- For an exoskeleton's foot: an upright piece beside the shoe that carries the leg's load from the ankle post down to the ground plate.
- Datum: the floor under the ankle; y runs back, z up, in mm.
- Ankle post: 9.5 mm thick, flat against the piece's outer face, with M5 clearance holes at y ±9, z 82 and 110.
- Ground plate: its edge meets the piece's inner face from z 10 to 19.5, with M5 threads at y −182, −166, 36 and 52, z 14.8.
- Between y −61 and 23 the ground plate runs on outward underneath, up to z 19.5.
- Room: z 5 to 128, because the ankle joint swings above; y −204 to 75.
- Load: 750 N down at y 0 on one leg, 1.5 kN in a stumble.
- Dry floors, knocks from kerbs and pallets. 20 a year, half for each foot.

This is a small bridge: it stands on the ground plate at toe and heel, and carries the post between them. Its arch rises to z 44, well over the part of the ground plate that runs out below.

On supports 218 mm apart, 1.5 kN at the post bends it with 1,500 × 174 × 44 / 218 = 53 N m. The plate is 79 mm high there, so that gives only some 6 MPa. But the post's middle is 8.7 mm from the plate's and bends it sideways: at the heel, 1,200 N × 8.7 mm on 21 × 7.94 mm gives 47 MPa. The thickness also gives the post's screws 6.5 mm of thread.

Five windows take out metal between the load paths. All corners have 4 mm radii.

The outline and windows are laser-cut, then the holes are drilled and tapped in a jig. Every hole goes right through, so the same plate turned over serves the other foot.

CAD program (build123d, mm):

```python
"""Side plate. Drawn as (y, z) of the foot."""

from build123d import *

PLATE = 7.94
THICK_PLATE = 9.53
CLEAR = {3: 3.4, 4: 4.5, 5: 5.5, 6: 6.6, 8: 9, 10: 11}
SOLE = 10
EDGE_SCREWS = (-182, -166, 36, 52)
POST_SCREWS = [(y, z) for y in (-9, 9) for z in (82, 110)]


def on_axis(axis, point, level):
    u, v = point
    return Vector({"X": (level, u, v), "Y": (u, level, v), "Z": (u, v, level)}[axis])


def mouth(axis, point, start, end):
    """A place at start whose Z points away from end."""
    out = on_axis(axis, (0, 0), start - end).normalized()
    return Plane(on_axis(axis, point, start), x_dir=on_axis(axis, (1, 0), 0), z_dir=out).location


def turned(profile, places=(Location(),), mode=Mode.ADD):
    """Revolves an outline of (radius, z) about Z at each place."""
    section = Face(Wire.make_polygon([(r, 0, z) for r, z in dict.fromkeys(profile)]))
    with Locations(*places):
        add(Solid.revolve(section, 360, Axis.Z), mode=mode)


def hole(axis, points, d, start, end, lead=0):
    deep, r = abs(end - start), d / 2
    turned([(0, 0), (r + lead, 0), (r, -lead), (r, -deep), (0, -deep)], [mouth(axis, p, start, end) for p in points], Mode.SUBTRACT)


def sketch_plane(axis, level):
    return {"X": Plane.YZ.offset(level), "Y": Plane.XZ.offset(-level), "Z": Plane.XY.offset(level)}[axis]


def prism(axis, points, start, end, radius=0, mode=Mode.ADD):
    """Extrudes a polygon with rounded corners."""
    with BuildSketch(sketch_plane(axis, start)) as outline:
        Polygon(*points, align=None)
        if radius:
            fillet(outline.vertices(), radius)
    extrude(outline.sketch, abs(end - start), dir=on_axis(axis, (0, 0), end - start).normalized(), mode=mode)


def window(axis, points, start, end, radius):
    prism(axis, points, start, end, radius, Mode.SUBTRACT)


outline = [(-191, SOLE), (-157, SOLE), (-148, 34), (-60, 44), (18, 44), (27, SOLE), (61, SOLE), (61, 56), (20, 123), (-24, 123), (-191, 68)]
lights = [[(-27, 56), (-27, 108), (-62, 97), (-62, 56)], [(-72, 54), (-72, 94), (-112, 81), (-112, 50)],
          [(-122, 49), (-122, 78), (-178, 60), (-178, 43)], [(22, 56), (48, 56), (22, 98)], [(34, 26), (52, 26), (52, 46), (30, 46)]]
with BuildPart() as part:
    prism("Z", outline, 0, PLATE, 4)
    for light in lights:
        window("Z", light, 0, PLATE, 4)
    hole("Z", POST_SCREWS, 5, PLATE, 0)
    hole("Z", [(y, SOLE + THICK_PLATE / 2) for y in EDGE_SCREWS], CLEAR[5], PLATE, 0)

result = part.part
```
